A robot's end cover and the frame behind it follow the same bent shape, held 2 mm apart by round standoffs of 7.1 mm; this part keeps rain and dust (IP54) out of that gap. Datum is the middle of the lower edge of the cover's upright face, 108 mm high, on the outside of its 2 mm sheet. The upper slope leans in by 42 degrees over 60 mm of height to a level top 41 mm deep, the lower one by 40 for 65 mm. The standoffs lie at ±181, 16 up the face; ±181, 12 down the lower slope; and ±120, 30 in along the top. The frame's window is 342 mm wide and runs from 11 up the face to 62 up the upper slope. Hull sides stand 382 mm apart, and level 25 mm tubes pass through at ±168, 27 below datum. 400 a year.

Closed-cell foam suits a seal that must follow three bends and stay dry inside. It is cut flat on a steel-rule die and laid over the bends, so no mould is needed.

The standoffs fix the gap at 2 mm. Foam of 3 mm is squeezed by a third there, which leaves some reserve where bent sheets don't quite match.

At 384 mm it is 2 mm wider than the space between the hull's sides, so its edges turn up and seal against them as well.

The tubes need a seal of their own. Cut at 40 degrees, a 25 mm tube shows an oval of 32.6 × 25 mm. In a slot of 32 × 23 the foam would press on the tube's sides and, barely, on its top and bottom, but the slot's round ends are fuller than the oval and would stand up to 0.2 mm off the tube at four places, where water can get in. The tube also runs aslant through the foam, so that at the foam's faces its oval lies up to 1.3 mm off the slot's middle. The slots are therefore 28 × 21 mm, which laps the tube by at least 0.6 mm all round, at the faces too. The window matches the frame's, which leaves the foam backed all round, and the standoff holes are cut to the standoffs' own 7.1 mm.

CAD program (CadQuery, mm):

```python
"""Cover gasket."""

import math
import cadquery as cq

SIDES = (-1, 1)


def tan(degrees):
    return math.tan(math.radians(degrees))


def cos(degrees):
    return math.cos(math.radians(degrees))


def sin(degrees):
    return math.sin(math.radians(degrees))


def pair(dx, about=(0, 0)):
    return [(about[0] + i * dx / 2, about[1]) for i in SIDES]


STANDOFF_HOLE = 7.1  # M4
HULL_W = 388
HULL_T = 3
INSIDE_W = HULL_W - 2 * HULL_T
HULL_TOP = 357
FACE_Z = 189
FACE_H = 108
BROW_ANGLE = 42
CHIN_ANGLE = 40
BROW_H = HULL_TOP - FACE_Z - FACE_H
CROWN_L = 41
COVER_T = 2
CHIN_L = 65
GASKET_T = 3
GASKET_W = INSIDE_W + 2  # its edges turn up against the hull's sides
WINDOW_W, WINDOW_LOW, WINDOW_HIGH, WINDOW_R = 342, 11, 62, 8  # low on the face, high on the brow
FACE = cq.Plane((0, 0, 0), (1, 0, 0), (0, -1, 0))
BROW = cq.Plane((0, 0, FACE_H), (1, 0, 0), (0, -cos(BROW_ANGLE), sin(BROW_ANGLE)))
CHIN = cq.Plane((0, 0, 0), (1, 0, 0), (0, -cos(CHIN_ANGLE), -sin(CHIN_ANGLE)))
CROWN = cq.Plane((0, BROW_H * tan(BROW_ANGLE), FACE_H + BROW_H), (1, 0, 0), (0, 0, 1))
COVER_SCREW_SPAN = 362
COVER_SCREWS = (
    (FACE, pair(COVER_SCREW_SPAN, (0, 16))),
    (CHIN, pair(COVER_SCREW_SPAN, (0, -12))),
    (CROWN, pair(240, (0, 30))),
)
BUMPER_SPAN, BUMPER_Z = 336, 162
LEG_SLOT_GASKET = (28, 21)  # laps the slanting tube all round, through the foam's whole thickness


def end_section(depth, chin):
    """Corners of chin, face, brow and crown, so deep under the cover's outer face."""
    low = CHIN.toWorldCoords((0, -chin, -depth))
    top = CROWN.origin
    return [
        (low.y, low.z),
        (depth, depth * tan(CHIN_ANGLE / 2)),
        (depth, FACE_H - depth * tan(BROW_ANGLE / 2)),
        (top.y + depth * tan(45 - BROW_ANGLE / 2), top.z - depth),
        (top.y + CROWN_L, top.z - depth),
    ]


def round_bends(sheet, corners, radius):
    """Round the sheet's long edges at these corners of its section."""
    bends = [sheet.edges(cq.selectors.NearestToPointSelector((0, y, z))).val() for y, z in corners]
    return sheet.newObject(bends).fillet(radius)


def folded(depth, thickness, chin, width):
    """A folded sheet, its outer face so deep under the cover's; inner radius = thickness."""
    outer = end_section(depth, chin)
    inner = end_section(depth + thickness, chin)
    sheet = cq.Workplane("YZ").polyline(outer + inner[::-1]).close().extrude(width / 2, both=True)
    sheet = round_bends(sheet, outer[1:-1], 2 * thickness)
    return round_bends(sheet, inner[1:-1], thickness)


def leg_slots(size, depth):
    """Where the level tubes pass the chin, so deep under the cover's outer face."""
    along = (FACE_Z - BUMPER_Z + depth * sin(CHIN_ANGLE)) / cos(CHIN_ANGLE)
    return cq.Workplane(CHIN).pushPoints(pair(BUMPER_SPAN, (0, -along))).slot2D(*size, 90).extrude(-8)


def window(plane, low, high):
    outline = (
        cq.Sketch()
        .push([(0, (low + high) / 2)])
        .rect(WINDOW_W, high - low)
        .reset()
        .vertices()
        .fillet(WINDOW_R)
    )
    return cq.Workplane(plane).placeSketch(outline).extrude(-8)


gasket = (
    folded(COVER_T, GASKET_T, CHIN_L, GASKET_W)
    .cut(window(FACE, WINDOW_LOW, FACE_H + WINDOW_R))
    .cut(window(BROW, -WINDOW_R, WINDOW_HIGH))
    .cut(leg_slots(LEG_SLOT_GASKET, COVER_T + GASKET_T / 2))
)
for plane, row in COVER_SCREWS:
    gasket = gasket.cut(cq.Workplane(plane).pushPoints(row).circle(STANDOFF_HOLE / 2).extrude(-8))

result = gasket
```
